- Bottom half of a sealed motor box in a pool cleaner; its underside is part of the belly. Datum: pump axis, z above the floor.
- Upper half: flange 280 x 94 x 5 mm on the joint at z 46. Sixteen 3.5 mm screws come down at (±26, ±78, ±130; ±43.2) and (±136.5; ±20.5). A hole and a slot for 3.6 mm pegs lie at (104, 43.2) and (-104, -43.2).
- Seal: 3 mm O-ring on a line 261 x 74 mm, corners 9 mm.
- Chassis: belly opening 258.7 x 66.7 mm at z 15. Posts at (±120, ±53), top z 41, take 4.2 mm screws. A foam gasket round the opening must be pressed down to z 41.
- Pump motor: 57 mm across, 0.95 kg, back face at z 37, pressed up through a 3 mm rubber ring, 40 x 57 mm, squeezed by 0.5 mm.
- Circuit board: underside z 26, 2.9 mm screws at (80 ±38.5, ±22.5).
- 3.5 m of water; a parcel drop of 0.8 m.
- 30,000 a year.

The tray must stay flat at the seal and stiff under pressure, and it lives in water. Glass-filled polypropylene takes up almost no water and resists chlorine, so PP-GF30 is injection moulded, parted at the sealing face.

At 3.5 m the pressure is 0.034 MPa. On the 2.8 mm floor, 60 mm wide inside, it gives 0.034 x 60²/(2 x 2.8²) = 8 MPa at the edges. A shallow recess in the middle of the underside leaves 1.7 mm. The walls are no thicker than the floor and give a little, which adds to the bending there. Even if the edges turned freely, the stress would be at most 3 x 0.034 x 60²/(4 x 1.7²) = 32 MPa. PP-GF30 breaks at about 70 MPa.

The 5 mm flange carries a groove 4 mm wide and 2.3 mm deep, which squeezes the ring by 23 %. All 16 screw holes lie outside the ring and end blind in short bosses. The flange's underside, at z 41, lands on the chassis posts and presses the gasket. Its ears have 5.2 mm holes, so the box can still be centred.

Four ribs at 45 degrees form the motor's cradle, with a seat at z 34.5. Outside the motor they stand 8 mm higher and hold it sideways in a drop. Four posts carry the board, and two pegs locate the upper half.

The model, in build123d:

```python
"""Motor tray."""

import math
from build123d import *

DRAFT = 0.6
PLAY = 0.3
PILOT = {2.9: 2.3, 3.5: 2.7, 4.2: 3.3}  # cored holes for thread-forming screws
CORNER, THIN_CORNER, ROOT = 1.2, 0.8, 0.5  # radii inside the corners of walls, of thin walls, and at the roots of ribs and lips
SIDES = (-1, 1)
BELLY_Z = 15
TRAY_X, TRAY_Y, JOINT_Z, FLANGE_X, FLANGE_Y, FLANGE_T, BLOCK_WALL = 129, 33, 46, 140, 47, 5, 2.8
GROOVE_W = 4
GROOVE_DEPTH = 2.3
GROOVE_R = 0.5
GROOVE_X = 130.5
GROOVE_Y = 37
FLANGE_LINE = 43.2
BLOCK_SCREWS = [(x, s * FLANGE_LINE) for x in (-130, -78, -26, 26, 78, 130) for s in SIDES] + [(sx * 136.5, sy * 20.5) for sx in SIDES for sy in SIDES]
BLOCK_PEGS = [(s * 104, s * FLANGE_LINE) for s in SIDES]
BLOCK_PEG_D = 3.6
BLOCK_EARS, EAR_HOLE_D = [(sx * 120, sy * 53) for sx in SIDES for sy in SIDES], 5.2
PUMP_D = 57
PUMP_L = 90
PUMP_FACE_Z = 127
PUMP_PAD, PUMP_PAD_SQUEEZE = (40, PUMP_D, 3), 0.5
CRADLE_Z = PUMP_FACE_Z - PUMP_L - PUMP_PAD[2] + PUMP_PAD_SQUEEZE
BOARD_AT = (80, 0, 26)
BOARD_HOLES = [(sx * 38.5, sy * 22.5) for sx in SIDES for sy in SIDES]


def tan(degrees):
    return math.tan(math.radians(degrees))


def outline(corners, inset=0.0, z=0.0):
    """A closed wire through corners (x, y) or (x, y, radius), moved inward by inset."""
    points = [Vector(c[0], c[1], z) for c in corners]
    hand = math.copysign(1, sum(p.cross(q).Z for p, q in zip(points, points[1:] + points[:1])))
    turns = []
    for k, (corner, p) in enumerate(zip(corners, points)):
        a, b = (p - points[k - 1]).normalized(), (points[(k + 1) % len(points)] - p).normalized()
        p = p + Vector(0, 0, hand).cross(a + b) * (inset / (1 + a.dot(b)))
        if len(corner) > 2:
            radius, half = max(corner[2] - inset * math.copysign(1, hand * a.cross(b).Z), 0.2), math.acos(a.dot(b)) / 2
            turns.append((p - a * radius * math.tan(half), p + (b - a).normalized() * radius * (1 / math.cos(half) - 1), p + b * radius * math.tan(half)))
        else:
            turns.append((p,))
    edges = []
    for turn, following in zip(turns, turns[1:] + turns[:1]):
        if len(turn) > 1:
            edges.append(Edge.make_three_point_arc(*turn))
        edges.append(Edge.make_line(turn[-1], following[0]))
    return Wire(edges)


def span(x0, x1, y0, y1, radius=0):
    return [(x, y, radius) if radius else (x, y) for x, y in ((x0, y0), (x1, y0), (x1, y1), (x0, y1))]


def rect(width, depth, radius=0, at=(0, 0)):
    return span(at[0] - width / 2, at[0] + width / 2, at[1] - depth / 2, at[1] + depth / 2, radius)


def prism(corners, z0, z1, draft=0.0, inset=0.0):
    """An outline drawn from z0 to z1; it narrows on the way by the draft angle."""
    if not draft:
        return Solid.extrude(Face(outline(corners, inset, z0)), (0, 0, z1 - z0))
    return Solid.make_loft([outline(corners, inset, z0), outline(corners, inset + abs(z1 - z0) * tan(draft), z1)], ruled=True)


def turned(profile, angle=360):
    """An outline (radius, z) revolved about z."""
    return Solid.revolve(Plane.XZ * Face(outline(profile)), angle, Axis.Z)


def rod(d, z0, z1, draft=0.0, at=(0, 0)):
    return Pos(*at) * turned([(0, z0), (d / 2, z0), (d / 2 - abs(z1 - z0) * tan(draft), z1), (0, z1)])


def collar(bore, d, z0, z1, draft=DRAFT):
    """A ring wall that thins from z0 to z1."""
    lean = abs(z1 - z0) * tan(draft)
    return turned([(bore / 2, z0), (d / 2, z0), (d / 2 - lean, z1), (bore / 2 + lean, z1)])


def pilot(screw, mouth, floor, at=(0, 0)):
    """The cored hole for a thread-forming screw, with its lead-in."""
    r, way = PILOT[screw] / 2, math.copysign(1, floor - mouth)
    return Pos(*at) * turned([(0, mouth), (r + 0.45, mouth), (r + 0.05, mouth + 0.5 * way), (r + 0.05 - abs(floor - mouth) * tan(DRAFT), floor), (0, floor)])


def cut(*tools):
    add(list(tools), mode=Mode.SUBTRACT)


def inside_corners(part, z=None, longer=0):
    """The edges along which two faces meet in a sharp inside corner: all that are longer than that, or those that lie level at z."""
    sides = {}
    for face in part.faces():
        for edge in face.edges():
            sides.setdefault(edge, []).append(face)
    corners = ShapeList()
    for edge, faces in sides.items():
        if len(faces) == 2 and edge.length > longer and (z is None or all(abs((edge @ t).Z - z) < 0.01 for t in (0, 0.5, 1))):
            a, b = (face.normal_at(edge @ 0.5) for face in faces)
            if a.cross(b).dot(edge % 0.5) < -0.7:
                corners.append(edge)
    return corners


def rooted(rib, radius):
    """An upright rib or wall with fillets all round its foot."""
    box = rib.bounding_box()
    floor = prism(span(box.min.X - 5, box.max.X + 5, box.min.Y - 5, box.max.Y + 5), box.min.Z, box.min.Z - 1)
    standing = rib + floor
    return standing.fillet(radius, inside_corners(standing, box.min.Z)) - floor


TRAY_PLAN = rect(2 * TRAY_X, 2 * TRAY_Y, 4)


def belly_rib(x0, x1, y0, y1):
    return prism(span(x0 - 0.8, x1 + 0.8, y0 - 0.8, y1 + 0.8), BELLY_Z + 0.2, BELLY_Z - 1, 10)


GROOVE_PLAN = rect(2 * GROOVE_X, 2 * GROOVE_Y, 9)
FLANGE_PLAN = rect(2 * FLANGE_X, 2 * FLANGE_Y, 5)

with BuildPart() as tray:
    add(prism(TRAY_PLAN, BELLY_Z, JOINT_Z, -1))
    add(prism(FLANGE_PLAN, JOINT_Z, JOINT_Z - FLANGE_T, 1))
    add([prism(rect(12, 18, 5, (x, y - math.copysign(3, y))), JOINT_Z, JOINT_Z - FLANGE_T, 1) for x, y in BLOCK_EARS])
    cut(prism(rect(2 * TRAY_X, 2 * TRAY_Y, 6), BELLY_Z + BLOCK_WALL, JOINT_Z, -1, BLOCK_WALL))
    cut(prism(GROOVE_PLAN, JOINT_Z - GROOVE_DEPTH, JOINT_Z, inset=-GROOVE_W / 2) - prism(GROOVE_PLAN, 0, JOINT_Z, inset=GROOVE_W / 2))
    for z, radius in ((BELLY_Z + BLOCK_WALL, CORNER), (JOINT_Z - FLANGE_T, THIN_CORNER), (JOINT_Z - GROOVE_DEPTH, GROOVE_R)):
        fillet(inside_corners(tray.part, z), radius)
    boss = Rot(180, 0, 0) * rooted(rod(7, FLANGE_T - JOINT_Z, 11.5 - JOINT_Z, 1), ROOT)
    add([(Pos(*at) * boss) & prism(FLANGE_PLAN, JOINT_Z, JOINT_Z - 12, 1) for at in BLOCK_SCREWS])
    with Locations(BLOCK_SCREWS):
        cut(pilot(3.5, JOINT_Z, JOINT_Z - 10))
    cut(*[rod(EAR_HOLE_D, 0, JOINT_Z, at=at) for at in BLOCK_EARS])
    add([rod(BLOCK_PEG_D, JOINT_Z, JOINT_Z + 3, 1, at) + rod(BLOCK_PEG_D - 0.1, JOINT_Z + 3, JOINT_Z + 3.8, 30, at) for at in BLOCK_PEGS])
    rib = rooted(prism(span(PUMP_PAD[0] / 2, 44.5, -1.2, 1.2), BELLY_Z + BLOCK_WALL, CRADLE_Z + 8, DRAFT), ROOT)
    cradle = rib - turned([(0, CRADLE_Z), (PUMP_D / 2 + 0.2, CRADLE_Z), (PUMP_D / 2 + PLAY, CRADLE_Z + 6.5), (PUMP_D / 2 + 1.3, CRADLE_Z + 8), (0, CRADLE_Z + 8)])
    with PolarLocations(0, 4, start_angle=45):  # the pump motor's cradle
        add(cradle)
    with Locations([(BOARD_AT[0] + x, BOARD_AT[1] + y) for x, y in BOARD_HOLES]):
        add(rooted(rod(6.2, BELLY_Z + BLOCK_WALL, BOARD_AT[2], 1), ROOT))
        cut(pilot(2.9, BOARD_AT[2], BELLY_Z + 2.4))
    add(collar(51, 55, BELLY_Z + 0.2, BELLY_Z - 1, 10))
    add([belly_rib(s * 120, s * 120, -28, 28) for s in SIDES] + [belly_rib(*sorted((s * 27.5, s * 56)), 0, 0) for s in SIDES] + [belly_rib(0, 0, *sorted((s * 27.5, s * 31))) for s in SIDES])
    cut(turned([(0, BELLY_Z - 1), (26, BELLY_Z - 1), (0, BELLY_Z + 1.1)]) & rod(40, BELLY_Z - 1, 20))

result = tray.part
```
